Two small trim weights and a wire hook hang under a robotic fish. They need a carrier between the ABS servo housing inside and the water outside.

Datum: X from the nose, Z from the centre line, all on the middle plane.

- Above: the housing's belly at Z -29.4, flat from X 79.5 aft; ahead of that it curves up to the housing's front at X 76, with a radius of 3.5. The flat has a pocket from X 80.25 to 88.25, 6.5 wide and 2.85 deep.
- Around: soft gel, cast after this part is in place. The skin lies at Z -34.
- Front weight: bore 2.85 wide, at X 81, seated at Z -37.4 and open for 4.75 below that.
- Rear weight: the same bore, at X 88.4, seated at Z -35.2.
- Hook: 1.4 mm wire, upright at X 84.6, held 6 mm deep from Z -35.2.
- Each weight is about 1.3 g. Expect knocks against the tank's floor.
- Fresh water; five a year.

The carrier is a block 13 mm long and 8 mm wide that passes through the gel, with both seats just outside the skin. I print it in ABS, which glues to the housing, and print it solid, because its pegs are thin.

A tenon 7.5 × 6 × 2.6 enters the belly's pocket with 0.25 mm of glue gap all round. The front 2.5 mm of the block reach ahead of the belly's flat; the wedge over them, 1 mm high at the front, is left to the gel, and the glue holds on the tenon and the flat. Below, a peg of 2.6 × 4.5 stands on each seat, with a 0.4 chamfer to start the weight. A knock on a weight bends its peg, so the part is printed on its side: the layers run along the pegs, and do not split across them.

The hook's hole is drilled 1.5 wide and 6 deep, with a mouth of 2.1 that guides the wire in and holds a little glue. The vertical corners of the block are rounded by 2 mm. A thin tab, 2 mm wide, trails aft from the block into the gel.

CAD program (CadQuery, mm):

```python
"""Keel."""

import cadquery as cq

BELLY_BOTTOM = -29.4
LEAD_IN = 0.4
KEEL_TENON = (80.5, 88, 6, 2.6)
KEEL_T, KEEL_R, KEEL_FRONT, KEEL_REAR = 8, 2, 77, 90
FRONT_SEAT, REAR_SEAT = (81, -37.4), (88.4, -35.2)  # x, z: each weight sits on a peg under the keel
KEEL_PEG_D, KEEL_PEG_L = 2.6, 4.5
KEEL = [(KEEL_FRONT, BELLY_BOTTOM), (77.6, -34.4), (79.2, FRONT_SEAT[1]), (83, FRONT_SEAT[1]), (83.2, REAR_SEAT[1]), (KEEL_REAR, REAR_SEAT[1]), (KEEL_REAR, BELLY_BOTTOM)]
KEEL_TAB = (89, 96.5, 2, -33.6, -32.2)  # from, to, width, underside, top: it trails from the keel, in the gel
HOOK_D, HOOK_X, HOOK_DEPTH = 1.4, 84.6, 6  # wire between the weights, glued in the keel: trial weights hang from it on a thread while the fish is trimmed
HOOK_HOLE = HOOK_D + 0.1
HOOK_MOUTH = HOOK_D + 0.7


def slab(x0, x1, width, z0, z1):
    """A block between two stations and two heights, centred on the middle plane."""
    return cq.Workplane("XY", origin=((x0 + x1) / 2, 0, (z0 + z1) / 2)).box(x1 - x0, width, z1 - z0)


def keel_outline():
    x0, x1, thick, depth = KEEL_TENON
    plan = (
        cq.Workplane("XY", origin=((KEEL_FRONT + KEEL_REAR) / 2, 0, 0))
        .rect(KEEL_REAR - KEEL_FRONT, KEEL_T)
        .extrude(2 * BELLY_BOTTOM)
        .edges("|Z")
        .fillet(KEEL_R)
    )
    part = (
        cq.Workplane("XZ")
        .polyline(KEEL)
        .close()
        .extrude(KEEL_T, both=True)
        .intersect(plan)
        .union(slab(x0, x1, thick, BELLY_BOTTOM, BELLY_BOTTOM + depth))
        .union(slab(*KEEL_TAB))
    )
    for x, z in (FRONT_SEAT, REAR_SEAT):
        peg = (
            cq.Workplane("XY", origin=(x, 0, z))
            .circle(KEEL_PEG_D / 2)
            .extrude(-KEEL_PEG_L)
            .faces("<Z")
            .edges()
            .chamfer(LEAD_IN)
        )
        part = part.union(peg)
    return part


underside = cq.Plane(origin=(HOOK_X, 0, REAR_SEAT[1]), xDir=(1, 0, 0), normal=(0, 0, -1))
keel = (
    keel_outline()
    .copyWorkplane(cq.Workplane(underside))
    .pushPoints([(0, 0)])
    .cskHole(HOOK_HOLE, HOOK_MOUTH, 90, depth=HOOK_DEPTH)
)

result = keel
```
